A toothed-belt pulley on this shaft drives a linear slide, with up to 3.8 N m at 1,000 rpm and a belt pull of 845 N. Taking the pulley's middle as datum, its hub is 26 mm wide with a 14 H7 bore and a keyway for a 5 × 5 × 20 mm parallel key.

Two ball bearings, 12 mm bore and 8 mm wide, start 16 mm to each side. Their outer rings are stopped only on the outside, so the shaft must keep the bearings apart. Between the pulley's hub and each bearing's inner ring, a loose spacer 2.9 mm thick keeps the pulley in the middle. To the left, a clamp coupling hub with a 12 H7 bore covers the shaft from 35 to 49 mm. To the right, nothing may stand out past 30 mm. The slide works indoors, and 400 shafts are needed a year.

C45 is strong enough without hardening. The belt bends the shaft with 845 / 2 × 20 mm = 8.5 N m at the pulley. Even if the keyed section is counted as only 11 mm round, that is 65 MPa. Torque adds 13 MPa at the 11.4 mm undercut.

The shaft is turned, its keyseat milled and its seats ground between centres. A 13.98 mm barrel carries the pulley and ends in shoulders 16 mm from the middle, which hold the bearings apart. The bearing seats measure 12.01 mm for a press fit. Beyond them the shaft drops to 11.99 mm, so a bearing slides freely up to its seat and the coupling hub fits. An undercut beside each shoulder gives the grinding wheel its run-out.

For grinding, each end of the shaft has a 60° centre hole with a 1.6 mm pilot and a 3.35 mm mouth. In a plain 90° cone, 2.5 mm wide and 1.25 mm deep, a 60° machine centre would stand on its tip. Here it bears on the cone, and its tip reaches at most 2.9 mm deep, where the pilot keeps its full width down to 3.1 mm.

The keyseat is 3 mm deep and closed at both ends, so the key cannot wander. The left end reaches 49 mm and fills the coupling hub; the right end stops at 29.8 mm.

The part in build123d (millimetres):

```python
"""Drive shaft."""

from build123d import *

RAIL_W = 60
CHEEK_T = 12
CHEEK_X = RAIL_W / 2 - CHEEK_T  # inner face
BEARING_D = 12
BEARING_W = 8
POCKET_H = 6
SHOULDER_X = CHEEK_X + POCKET_H - BEARING_W
SEAT_X = SHOULDER_X + BEARING_W + 0.5  # where the bearing seat ends
PULLEY_BORE = 14  # H7
BARREL_D, JOURNAL_D, STUB_D = PULLEY_BORE - 0.02, BEARING_D + 0.01, BEARING_D - 0.01  # journals m5; stubs h6, for the coupling's 12 H7 bore
SHAFT_END, DRIVE_END = RAIL_W / 2 - 0.2, 49
UNDERCUT_W, UNDERCUT_D = 1.3, 11.4  # run-out for the grinding wheel
CENTRE_D, CENTRE_PILOT_D, CENTRE_PILOT_H = 3.35, 1.6, 3.1  # 60° centre holes for grinding; the pilot clears the machine centre's tip
KEY_W = 5
KEY_L = 20
KEYSEAT_H = 3
KEY_FLOOR = PULLEY_BORE / 2 - KEYSEAT_H


def turned(outline):
    """A solid of revolution about Z, from (radius, z) corners."""
    with BuildPart() as part:
        with BuildSketch(Plane.XZ):
            with BuildLine():
                Polyline(*outline, close=True)
            make_face()
        revolve(axis=Axis.Z)
    return part.part


def shaft_half(end):
    """Outline from the middle of a pulley shaft to one end: barrel, undercut, bearing seat, stub and centre."""
    barrel, journal, stub, pilot = BARREL_D / 2, JOURNAL_D / 2, STUB_D / 2, CENTRE_PILOT_D / 2
    return [(barrel, SHOULDER_X - 0.3), (barrel - 0.3, SHOULDER_X), (UNDERCUT_D / 2, SHOULDER_X), (UNDERCUT_D / 2, SHOULDER_X + UNDERCUT_W),
            (journal, SHOULDER_X + UNDERCUT_W), (journal, SEAT_X), (stub, SEAT_X), (stub, end - 0.5), (stub - 0.5, end), (CENTRE_D / 2, end),
            (pilot, end - (CENTRE_D / 2 - pilot) * 3 ** 0.5), (pilot, end - CENTRE_PILOT_H), (0, end - CENTRE_PILOT_H - pilot / 3 ** 0.5)]


left_end = DRIVE_END

with BuildPart() as shaft:
    add(turned([(r, -z) for r, z in reversed(shaft_half(left_end))] + shaft_half(SHAFT_END)))
    with BuildSketch(Plane.YZ.offset(KEY_FLOOR)):
        SlotOverall(KEY_L, KEY_W, rotation=90)
    extrude(amount=KEYSEAT_H, mode=Mode.SUBTRACT)

result = shaft.part
```
